The blower of an oil mist collector, about 17 kg and running at 3,450 rpm, stands on four rubber mounts, two along each side of the cabinet. Design the support for one side so that it also fits the other; 600 are needed a year. Datum is the side wall's inner face and the middle of the 454.6 mm inner depth. The mounts are 25 mm across with M8 studs, 46.3 mm from the wall and 70 mm either side of the middle, nutted from below. The front panel has an upright lip that stands in 14 mm from the front, between 24.3 and 25.5 mm from the wall. A round plate of the blower passes on its way down, and comes as near as 70.3 mm to the wall.

The mounts need a flat shelf that does not flex much, so I use a channel with its legs down: 64 mm wide, bent from 2 mm galvanised DX51D. It leaves 6.3 mm for the round plate to pass.

The wall leg is 20 mm high and is welded to the side. The free leg is 30 mm and stiffens the edge nearest the mounts, which load the ledge 46 mm out from the wall. The shelf runs the whole 454.6 mm depth, so its ends can be welded to front and back too. The wall leg is 4.8 mm shorter, to clear the cabinet's bent corners.

Two 10 mm holes take the M8 studs with some play for lining up. A notch 6 mm wide and 15 deep clears the front panel's lip. It is cut at both ends, so one piece serves both sides.

The model, in OpenSCAD:

```openscad
// Bridge ledge. A channel along the whole side, welded to it and to front and back.
// Drawn upside down: its legs point up, and the face that bears the mounts is z = 0.

$fn = 96;

T = 1.2;
T2 = 2;
WIDTH = 483;
DEPTH = 457;
IN_W = WIDTH - 2 * T;
IN_D = DEPTH - 2 * T;
OPENING_W = 432;
SEAM_LIP = 15;
DECK_RIM = 20;
BRIDGE_RIM = 30;
BRIDGE_BOLTS = [388, 140];
LEDGE_W = 64;
MOUNT_HOLE = 10;
eps = 0.01;

function arc(r, from, step, to) = [for (a = [from:step:to]) [r * cos(a), r * sin(a)]];

// A flange that starts at the middle of a sheet's edge and folds up.
module flange(edge, toward, length, height, t) {
    step = 360 / $fn;
    translate(edge)
        rotate([0, 0, toward])
            rotate([90, 0, 0])
                linear_extrude(length, center = true)
                    translate([0, 2 * t])
                        polygon(concat(
                            [[-eps, -t], [-eps, -2 * t]],
                            arc(2 * t, -90, step, 0),
                            [[2 * t, height - 2 * t], [t, height - 2 * t]],
                            arc(t, 0, -step, -90)
                        ));
}

module sheet() {
    linear_extrude(T2)
        difference() {
            translate([2 * T2, -IN_D / 2])
                square([LEDGE_W - 4 * T2, IN_D]);
            for (side = [-1, 1]) {
                translate([(IN_W - BRIDGE_BOLTS[0]) / 2, side * BRIDGE_BOLTS[1] / 2])
                    circle(d = MOUNT_HOLE);
                // clears the front's lip
                translate([(IN_W - OPENING_W) / 2 + T, side * IN_D / 2])
                    square([5 * T, 2 * SEAM_LIP], center = true);
            }
        }
}

union() {
    sheet();
    flange([2 * T2, 0, 0], 180, IN_D - 4 * T, DECK_RIM, T2);
    flange([LEDGE_W - 2 * T2, 0, 0], 0, IN_D, BRIDGE_RIM, T2);
}
```
